- Lowest floor of a round equipment rack that is lifted in and out of a buoy's hull by hand.
- Datum: the rack's axis, at the shelf's underside.
- Three upright channels, 20 mm wide, at −82°, 38° and 158°. Their flat backs face inward at radius 185 mm, each with a 5.5 mm hole 23 mm up.
- Battery: 166 × 125 mm, 9.3 kg, centred at (−38, 10) and turned 21°. In its own axes, its strap needs M5 threads at (0, ±86), its end stops M5 at (±94, ±28), and a fuse M4 at (−94, −84).
- An M8 leak switch hangs through at (−70, −132).
- A 10 mm drain hose in a grommet for a 13 mm hole passes at radius 145 mm, 33°.
- Everything must pass a 442 mm round mouth.
- Damp, salty air; 20 a year.

The battery decides the thickness. Take only a strip as wide as the battery, 125 mm, spanning 370 mm with 91 N in the middle. It bends with 8.4 N m, which is 45 MPa in 3 mm sheet and 101 MPa in 2 mm. 5052-H32 yields near 190 MPa, bends without cracking and stands salty air, so 3 mm leaves a fourfold margin for rough handling, and 2 mm not quite a twofold one.

One laser-cut blank gives the 370 mm disc and all its holes. Three tabs, 24 mm wide, are bent up on the brake to lie flat against the channels' backs. Slots 4 mm wide beside each tab keep the bend from tearing the disc.

Threads in 3 mm aluminium would soon strip, so clinch nuts are pressed into 6.4 mm holes for M5 and a 5.4 mm hole for M4. The tabs' nuts sit 23 mm up, in line with the channels' holes. Rows of 8 mm holes follow the rim between the tabs.

The model, in CadQuery:

```python
"""Bottom shelf."""

import math
import cadquery as cq

CLEAR = {3: 3.4, 4: 4.5, 5: 5.5, 6: 6.6, 8: 9, 12: 13}  # clearance holes
CLINCH_HOLE = {4: 5.4, 5: 6.4}
POST_ANGLES = (-82, 38, 158)
SHELF_R = 185
SHELF_T = 3
TAB_W, TAB_H, TAB_HOLE_Z, RELIEF, BEND_R = 24, 34, 23, 4, 4
RIM_HOLE_D, RIM_HOLE_R, RIM_HOLE_STEP = 8, 175, 7.5
BATTERY = (166, 125, 175)
BATTERY_AT = (-38, 10)
BATTERY_ANGLE = 21
STRAP_SCREW_Y = 86
CHOCK, CHOCK_PLAY, CHOCK_SCREW_Y = (20, 80, 10), 1, 28  # one at each end of the battery
FUSE_AT, FUSE_SCREW_X = (-66, -84), -28  # along and across the battery
LEAK_AT = (-70, -132)
TRAY_DRAIN_R = 145
TRAY_DRAIN_ANGLE = 33


def polar(radius, angle):
    return radius * math.cos(math.radians(angle)), radius * math.sin(math.radians(angle))


def turned(point, angle, about=(0, 0)):
    """A point of a frame that lies at `about`, turned by `angle`."""
    c, s = polar(1, angle)
    return about[0] + c * point[0] - s * point[1], about[1] + s * point[0] + c * point[1]


def corners(length, width):
    return [(x * length / 2, y * width / 2) for x in (-1, 1) for y in (-1, 1)]


RIM_HOLES = [polar(RIM_HOLE_R, post + k * RIM_HOLE_STEP) for post in POST_ANGLES for k in range(2, 15)]
STRAP_HOLES = [turned((0, y), BATTERY_ANGLE, BATTERY_AT) for y in (-STRAP_SCREW_Y, STRAP_SCREW_Y)]
FUSE_HOLE = turned((FUSE_AT[0] + FUSE_SCREW_X, FUSE_AT[1]), BATTERY_ANGLE, BATTERY_AT)
CHOCK_X = (BATTERY[0] + CHOCK[0]) / 2 + CHOCK_PLAY
CHOCK_HOLES = [turned(p, BATTERY_ANGLE, BATTERY_AT) for p in corners(2 * CHOCK_X, 2 * CHOCK_SCREW_Y)]
TRAY_DRAIN = polar(TRAY_DRAIN_R, TRAY_DRAIN_ANGLE)
SHELF_HOLES = [  # place and diameter
    *((p, CLINCH_HOLE[5]) for p in STRAP_HOLES + CHOCK_HOLES),
    (FUSE_HOLE, CLINCH_HOLE[4]),
    (LEAK_AT, CLEAR[8]),
    (TRAY_DRAIN, CLEAR[12]),
]
TAB_ROOT = SHELF_R - SHELF_T - BEND_R  # where a tab's bend begins
RELIEF_R = TAB_ROOT - 3

tab = (
    cq.Workplane("XZ")
    .moveTo(RELIEF_R - 1, 0)
    .lineTo(TAB_ROOT, 0)
    .tangentArcPoint((SHELF_R, SHELF_T + BEND_R), relative=False)
    .lineTo(SHELF_R, TAB_H)
    .lineTo(SHELF_R - SHELF_T, TAB_H)
    .lineTo(SHELF_R - SHELF_T, SHELF_T + BEND_R)
    .tangentArcPoint((TAB_ROOT, SHELF_T), relative=False)
    .lineTo(RELIEF_R - 1, SHELF_T)
    .close()
    .extrude(TAB_W / 2, both=True)
)
tab = tab.cut(cq.Workplane("YZ", origin=(TAB_ROOT, 0, TAB_HOLE_Z)).circle(CLINCH_HOLE[5] / 2).extrude(60))

relief = (
    cq.Workplane("XY")
    .box(20, TAB_W + 2 * RELIEF, SHELF_T, centered=(False, True, False))
    .translate((RELIEF_R, 0, 0))
)

plate = cq.Workplane("XY").circle(SHELF_R).pushPoints(RIM_HOLES).circle(RIM_HOLE_D / 2)
for place, d in SHELF_HOLES:
    plate = plate.pushPoints([place]).circle(d / 2)
plate = plate.extrude(SHELF_T)

for angle in POST_ANGLES:
    plate = plate.cut(relief.rotate((0, 0, 0), (0, 0, 1), angle))
    plate = plate.union(tab.rotate((0, 0, 0), (0, 0, 1), angle))

result = plate
```
